- Joins three drains of a liquid chromatography sampler into one outlet.
- Datum: the vertical drain axis; z above the housing's floor, in mm.
- From above: a spill tray's funnel, a 90° cone with its tip, 7.2 across, at z 58.5. It must lift off freely.
- From below: the outlet elbow's M8 stud, which reaches 8 in.
- From the rear: a leak hose on an M8 barb, thread 8 long, hexagon 11 across flats. It comes from a cup with its floor at z 40, where a probe stops the pump when wet.
- Also from the rear: the injection valve's waste tube, with a 1/4-28 flat-bottom nut.
- Room: 8.9 in front of the axis, 14 behind; a sheet's edge behind it reaches up to z 6.
- Water, methanol and acetonitrile, without pressure. Yearly need: 800.

All three drains meet in one upright bore of 6.8 mm, open at the top. The block is milled from polypropylene, which withstands the solvents and takes threads; at 800 a year it needs no mould.

The top is at 61.5 mm, with a 14 mm countersink of 90° round the tray's funnel. The funnel hangs in it with 0.4 mm to spare and needs no seal.

The open top is also well above the leak cup's floor at 40 mm. If the outlet hose is blocked, liquid backs up into the cup and wets the probe before the block can overflow. The valve's waste enters at 50 mm, so it still runs freely at that moment.

The leak port is at 15 mm. There the barb's hexagon clears the sheet's edge by 2.6 mm, and 2 mm of material remain above the elbow's thread. The axis lies off centre, with 12.5 mm behind it, which gives the barb a thread 8.5 mm deep. In front 8 mm are enough.

The model, in build123d:

```python
"""Drain block."""

from build123d import *

DRAIN_Y, DRAIN_H, DRAIN_PORTS = (-8, 12.5), 61.5, (15, 50)  # the injection valve's waste tube ends high, so that it can't siphon the seat of the sampler's needle dry
CUT = Mode.SUBTRACT
ACROSS = Plane.XZ  # x, z; its height runs toward -y


def block(xs, ys, zs, mode=Mode.ADD):
    with Locations((xs[0], ys[0], zs[0])):
        Box(xs[1] - xs[0], ys[1] - ys[0], zs[1] - zs[0], align=Align.MIN, mode=mode)


def boss(d, z0, z1, at=((0, 0),), on=Plane.XY, mode=Mode.ADD):
    with Locations(*[on.location * Pos(u, v, (z0 + z1) / 2) for u, v in at]):
        Cylinder(d / 2, abs(z1 - z0), mode=mode)


def bore(d, z0, z1, at=((0, 0),), on=Plane.XY):
    boss(d, z0, z1, at, on, CUT)


back, (leak, waste) = -DRAIN_Y[1], DRAIN_PORTS
with BuildPart() as drain:
    block((-10, 10), DRAIN_Y, (0, DRAIN_H))
    with Locations((0, 0, DRAIN_H)):
        CounterSinkHole(3.4, 7, DRAIN_H, 90)
    bore(8, 0, 9)
    bore(6.8, back, 0, [(0, leak)], ACROSS)
    bore(8, back, back + 8.5, [(0, leak)], ACROSS)
    for d, depth in ((6.35, 5.6), (5.4, 7), (1.5, -back)):  # 1/4-28 flat-bottom port
        bore(d, back, back + depth, [(0, waste)], ACROSS)

result = drain.part
```
